- Keeps a small torsion spring centred in a robot finger's hinge, so that the coil neither drops nor rubs on the bush.
- Centreline: the hinge axis. The bush through the middle is 3.16 mm in outside diameter.
- The hinge's ears stand 7.9 mm apart, 3.95 mm to each side of the hinge's centre.
- The tightest coil has a bore of 5.85 mm with the finger straight. It winds down to about 5.65 mm at 90° of bend.
- No load but the coil's light side pressure, with slow sliding and no grease.
- Dry room air; 320 a year.

This is a plain sleeve, so its fits decide everything. The outside is 5.5 mm: at full bend the tightest coil closes to about 5.65 mm and still turns freely, with 0.15 mm to spare. A sleeve of 5.7 mm would be gripped.

The bore is 3.2 mm, which slides over the 3.16 mm bush. The length is 7.7 mm, 0.2 less than the space between the ears, so it is never clamped.

Acetal slides on steel without grease and turns cleanly. I turn, drill and ream the sleeve on the bar and part it off. One end has a 0.3 mm chamfer, over which the coil is pushed.

The part in FreeCAD (millimetres):

```python
"""Spring arbor."""

import FreeCAD as App
import Part
from FreeCAD import Vector

LEAD_IN = 0.3
BUSH_D = 3.2
ARBOR_D, ARBOR_LENGTH = 5.5, 7.7  # it keeps the coil centred on the bush


def turned(*profile):
    """Half section about the x axis, from (x, diameter) points."""
    points = [Vector(x, d / 2, 0) for x, d in profile]
    return Part.Face(Part.makePolygon(points + points[:1]))


half, c = ARBOR_LENGTH / 2, LEAD_IN
section = turned((-half, BUSH_D), (-half, ARBOR_D), (half - c, ARBOR_D), (half, ARBOR_D - 2 * c), (half, BUSH_D))
arbor = section.revolve(Vector(0, 0, 0), Vector(1, 0, 0), 360)

result = arbor
Part.show(result)
```
